- Holds the rear end of a cantilevered arm tube on a sliding carriage. Datum: the tube's axis, at the clamp's middle.
- The tube is 30 mm in diameter with a 1.5 mm wall. A 19 mm hose runs inside it.
- The carriage plate's top is 18 mm below the axis, with M5 threads 27.5 mm to either side. To the right the plate ends at 33 mm, where it meets a stop.
- The tube has a 5.1 mm hole in its left side, 10 mm behind the datum. After repairs it must return to the same reach and the same angle.
- Load: 150 N down on the tube, 322 mm in front of the datum.
- The carriage starts and stops with every pizza.
- Make 300 a year.

The hand's load tries to tip the clamp forward, so its length counts. At 36 mm long it tips about an edge 18 mm in front of its screws: 150 × 304 / 18 / 2 = 1.3 kN on each M5, which it carries easily. The feet beside the body are 9 mm thick and reach 33 mm, flush with the plate's end.

The bore is 30.05 mm. A 3 mm slit runs from it to the top, and an M5 screw 20.5 mm above the axis draws the sides together. This grips the thin tube all round without denting it.

Friction alone would not bring the tube back to its place. So an M5 thread in the left wall takes a screw that enters the tube's hole and sets both reach and angle. The wall there is 7 mm. A 10 mm screw ends 12 mm from the axis, 1.5 mm inside the tube's bore; the hose has 4 mm of play to each side, so it can rub on the tip. The screw must therefore be cut to 8.5 mm and deburred before it is fitted: it then fills the hole in the tube's wall and ends flush with the bore.

6061 bar is sawn, then bored, stepped and slit on the mill.

CAD program (CadQuery, mm):

```python
"""Arm clamp."""

import cadquery as cq

ARM_Z = 937
BRACKET_Z = 875
BED_T = 8
BED_Z = BRACKET_Z + BED_T
CARRIAGE_X = (-110, 33)
CARRIAGE_T = 8
CLAMP_W, CLAMP_L, CLAMP_FOOT, CLAMP_SCREW_X, CLAMP_TOP, CLAMP_PINCH, CLAMP_SLIT, CLAMP_BORE = 44, 36, 9, 27.5, 27, 20.5, 3, 30.05
LOCATOR_Y = 10
CLEAR = {3: 3.4, 4: 4.5, 5: 5.5, 6: 6.6}
TRACK_H = 28  # height from the rail's underside to the carriage's top
CARRIAGE_Z = BED_Z + TRACK_H

CLAMP_SCREWS = [(-CLAMP_SCREW_X, 0), (CLAMP_SCREW_X, 0)]
CLAMP_BASE = CARRIAGE_Z + CARRIAGE_T - ARM_Z

foot, x = CLAMP_BASE + CLAMP_FOOT, CLAMP_W / 2
half = [(CARRIAGE_X[1], CLAMP_BASE), (CARRIAGE_X[1], foot), (x, foot), (x, CLAMP_TOP)]
side = cq.Workplane("YZ", origin=(-x, 0, 0))

clamp = (
    cq.Workplane("XZ")
    .polyline(half + [(-u, v) for u, v in half[::-1]])
    .close()
    .moveTo(0, 0)
    .circle(CLAMP_BORE / 2)
    .extrude(CLAMP_L / 2, both=True)
    .cut(cq.Workplane("XY").box(CLAMP_SLIT, CLAMP_L, CLAMP_TOP, centered=(True, True, False)))
)
clamp = (
    clamp.copyWorkplane(cq.Workplane("XY", origin=(0, 0, foot)))
    .pushPoints(CLAMP_SCREWS)
    .hole(CLEAR[5], CLAMP_FOOT)
)
clamp = (
    clamp.cut(side.moveTo(0, CLAMP_PINCH).circle(CLEAR[5] / 2).extrude(x))
    .cut(side.moveTo(0, CLAMP_PINCH).circle(5 / 2).extrude(CLAMP_W))
    .cut(side.moveTo(LOCATOR_Y, 0).circle(5 / 2).extrude(x))
)

result = clamp
```
